- Closes the underside of a cast transceiver body and grounds it to the host's cage, all round the mouth.
- Datum: x back from the cage's mouth, z up from the module's underside, y from the centreline.
- Cage: 14 x 8.95 mm inside. Module section: 13.55 x 8.55.
- Body: 13.29 x 8.29 outside, entered from the rear. Two grooves in its top, y 4.85 to 5.53 each side, start at x 16.1 and reach down to z 7.2. Two pockets further forward in its top, x 3.9 to 7.4 and y 1.3 to 4.1 each side, reach down to z 8.05. Its side walls have edges facing forward at x 20.0 (z 3.25 to 5.9) and x 34.6 (below z 3.25).
- A latch arm 3.8 wide moves through the floor as far back as x 5.1.
- A label on the body's top, 9.2 wide from x 11.7 to 46.8, stays visible.
- The host's connector enters from below behind x 37.1.
- Friction in the cage: a few newtons. 200,000 a year.

The gap to the cage is only 0.225 a side, so cover and springs are one piece of 0.1 stainless 301 strip, formed in a progressive die and closed over a mandrel with a seam on top.

Sixteen fingers, 1.65 wide, surround the mouth. Each rises 2.6 x sin 10° = 0.45, giving 14.45 x 9.45 over them, so all are pressed in by the cage. Thicker strip would raise their bending stress in proportion. Two arched tabs on top add contact; their tips spring into the body's pockets.

A notch 4.1 wide, reaching back to x 5.5, clears the latch arm. The top is cut away in a V over the label, and the edges beside it turn down as lips. These hook into the body's grooves and stop at their front ends.

After sliding on, a lock tab and a strap in each side are pushed in ahead of the body's wall edges, so the shell cannot slide back off. The floor ends at x 37.1 for the connector.

The part in CadQuery (millimetres):

```python
"""Shell."""

from math import copysign, cos, radians, sin
import cadquery as cq

WIDTH = 13.55
HEIGHT = 8.55
LENGTH = 47.5
FLOOR_END = 37.1
SHEET, BEND_R, SHELL_X, SHELL_END, SEAM = 0.1, 0.4, 0.2, 47.2, 0.2
CORNER = BEND_R + SHEET
FINGER_X, FINGER_BEND, FINGER_W, SLIT, FINGER_ANGLE = 3.0, 2.8, 1.65, 0.4, 10  # the fingers still press in the largest cage
NOTCH_X, NOTCH_W = 5.5, 4.1  # in the floor, for the latch arm
TOP_FINGERS = [(SEAM + FINGER_W) / 2 + i * (FINGER_W + SLIT) for i in range(3)]
SIDE_FINGERS = [HEIGHT / 2 + i * (FINGER_W + SLIT) for i in (-1, 0, 1)]
FLOOR_FINGERS = [(NOTCH_W + FINGER_W) / 2 + i * (FINGER_W + SLIT) for i in range(2)]
TAB_X, TAB_Y, TAB_W, TAB_LEG, TAB_ANGLE, TAB_R, TAB_WINDOW = 9.0, 2.7, 2.0, 2.35, 9, 3.5, (3.9, 9.5)
VEE_X, VEE_END, VEE_Y = 10.7, 15.5, 6.1
LIP_X, LIP_Y, LIP_Z = 16.1, 5.4, 7.3
LOCK_X, LOCK_Z, LOCK_L, LOCK_H, LOCK_SLIT = 20.2, 4.8, 2.2, 1.4, 0.3
STRAP_X, STRAP_Z, STRAP_L, STRAP_W, STRAP_DEPTH = 33.9, 1.8, 1.8, 1.1, 0.25
TAIL = [(FLOOR_END, 0.6), (45.0, 1.0), (SHELL_END, 2.7)]  # lower edge of the side walls


def both(y):
    return y, -y


def risen(x, z, angle, length):
    """The end of a leaf that runs from (x, z) toward -x, turned up by angle."""
    return x - length * cos(radians(angle)), z + length * sin(radians(angle))


def strip(plane, points, *radii):
    """The section of a bent sheet: its middle line runs through points, with one radius per corner."""
    points = [cq.Vector(*p) for p in points]
    normals = [cq.Vector(0, 0, 1).cross(b - a).normalized() for a, b in zip(points, points[1:])]
    sides = []
    for offset in both(mid):
        side = [points[0] + normals[0] * offset]
        for corner, n1, n2, radius in zip(points[1:-1], normals, normals[1:], radii):
            half = (n1 + n2).normalized()
            r = copysign(radius, n1.cross(n2).z)  # positive in a left turn
            centre = corner + half * (r / half.dot(n1))
            side += [centre + n * (offset - r) for n in (n1, half, n2)]
        side.append(points[-1] + normals[-1] * offset)
        sides.append(side)
    left, right = sides

    section = cq.Workplane(plane).moveTo(right[0].x, right[0].y)
    for side in (left, right[::-1]):
        section = section.lineTo(side[0].x, side[0].y)
        for i in range(1, len(side) - 1, 3):
            section = section.lineTo(side[i].x, side[i].y).threePointArc(side[i + 1], side[i + 2])
        section = section.lineTo(side[-1].x, side[-1].y)
    return section.close()


locked = True

mid = SHEET / 2
wall, top = WIDTH / 2 - mid, HEIGHT - mid  # middle planes of the sheet
finger = strip(
    "XZ",
    [(FINGER_X, 0), (FINGER_BEND, 0), risen(FINGER_BEND, 0, FINGER_ANGLE, FINGER_BEND - SHELL_X)],
    BEND_R + mid,
).extrude(FINGER_W / 2, both=True)

# Sleeve with its seam on top
shell = (
    cq.Workplane(origin=(SHELL_X, 0, 0))
    .box(SHELL_END - SHELL_X, WIDTH, HEIGHT, centered=(False, True, False))
    .edges("|X")
    .fillet(CORNER)
    .faces("|X")
    .shell(-SHEET)
)
shell = shell.cut(
    cq.Workplane(origin=(0, 0, HEIGHT / 2)).box(LENGTH, SEAM, HEIGHT, centered=(False, True, False))
)

# Openings in the top, the sides and the floor
shell = shell.cut(
    cq.Workplane(origin=(0, 0, HEIGHT))
    .polyline([(VEE_X, 0), (VEE_END, -VEE_Y), (LENGTH, -VEE_Y), (LENGTH, VEE_Y), (VEE_END, VEE_Y)])
    .close()
    .pushPoints([(sum(TAB_WINDOW) / 2, y) for y in both(TAB_Y)])
    .rect(TAB_WINDOW[1] - TAB_WINDOW[0], TAB_W + 2 * SLIT)
    .extrude(-CORNER)
)
shell = shell.cut(
    cq.Workplane("XZ")
    .polyline([(FLOOR_END, 0), (SHELL_END, 0), *TAIL[::-1]])
    .close()
    .moveTo(0, SIDE_FINGERS[0] - FINGER_W / 2 - SLIT)
    .rect(FINGER_X, HEIGHT, centered=False)
    .moveTo(LOCK_X - LOCK_L / 2, LOCK_Z)
    .rect(LOCK_L, LOCK_H)
    .moveTo(STRAP_X, STRAP_Z)
    .rect(STRAP_L, STRAP_W + 2 * LOCK_SLIT)
    .extrude(WIDTH, both=True)
)
for length, width in ((FINGER_X, 2 * (FLOOR_FINGERS[-1] + SLIT) + FINGER_W), (NOTCH_X, NOTCH_W)):
    shell = shell.cut(cq.Workplane().box(length, width, SHEET, centered=(False, True, False)))

# Grounding fingers all round
for y, z, angle in (
    [(y, top, 0) for f in TOP_FINGERS for y in both(f)]
    + [(s * wall, z, -s * 90) for z in SIDE_FINGERS for s in both(1)]
    + [(y, mid, 180) for f in FLOOR_FINGERS for y in both(f)]
):
    shell = shell.union(finger.rotate((0, 0, 0), (1, 0, 0), angle).translate((0, y, z)))

# Arched grounding tabs
crest = risen(TAB_X, top, TAB_ANGLE, TAB_LEG)
tab = strip(
    "XZ",
    [(TAB_WINDOW[1], top), (TAB_X, top), crest, risen(*crest, -TAB_ANGLE, TAB_LEG)],
    BEND_R + mid,
    TAB_R + mid,
).extrude(TAB_W / 2, both=True)
for y in both(TAB_Y):
    shell = shell.union(tab.translate((0, y, 0)))

# Lips turned down beside the label
lip = (
    strip("YZ", [(VEE_Y, top), (LIP_Y + mid, top), (LIP_Y + mid, LIP_Z)], BEND_R + mid)
    .extrude(SHELL_END - LIP_X)
    .translate((LIP_X, 0, 0))
)

# Lock tabs and straps, pushed in against the edges of the body's walls once the shell is on
if locked:
    root_y = WIDTH / 2 - CORNER
    tip_y = root_y - (LOCK_L - LOCK_SLIT - radians(90) * (BEND_R + mid))
    lock = (
        cq.Workplane(origin=(0, 0, LOCK_Z))
        .moveTo(LOCK_X, WIDTH / 2 - SHEET)
        .lineTo(LOCK_X, WIDTH / 2)
        .radiusArc((LOCK_X - CORNER, root_y), -CORNER)
        .lineTo(LOCK_X - CORNER, tip_y)
        .lineTo(LOCK_X - BEND_R, tip_y)
        .lineTo(LOCK_X - BEND_R, root_y)
        .radiusArc((LOCK_X, WIDTH / 2 - SHEET), BEND_R)
        .close()
        .extrude(LOCK_H / 2 - LOCK_SLIT, both=True)
    )
    strap = (
        cq.Workplane(origin=(0, 0, STRAP_Z))
        .moveTo(STRAP_X - STRAP_L / 2, wall - mid)
        .threePointArc((STRAP_X, wall - mid - STRAP_DEPTH), (STRAP_X + STRAP_L / 2, wall - mid))
        .lineTo(STRAP_X + STRAP_L / 2, wall + mid)
        .threePointArc((STRAP_X, wall + mid - STRAP_DEPTH), (STRAP_X - STRAP_L / 2, wall + mid))
        .close()
        .extrude(STRAP_W / 2, both=True)
    )
else:
    lock = cq.Workplane(origin=(LOCK_X - (LOCK_L - LOCK_SLIT) / 2, wall, LOCK_Z)).box(
        LOCK_L - LOCK_SLIT, SHEET, LOCK_H - 2 * LOCK_SLIT
    )
    strap = cq.Workplane(origin=(STRAP_X, wall, STRAP_Z)).box(STRAP_L, SHEET, STRAP_W)

for part in (lip, lock, strap):
    shell = shell.union(part).union(part.mirror("XZ"))

result = shell
```
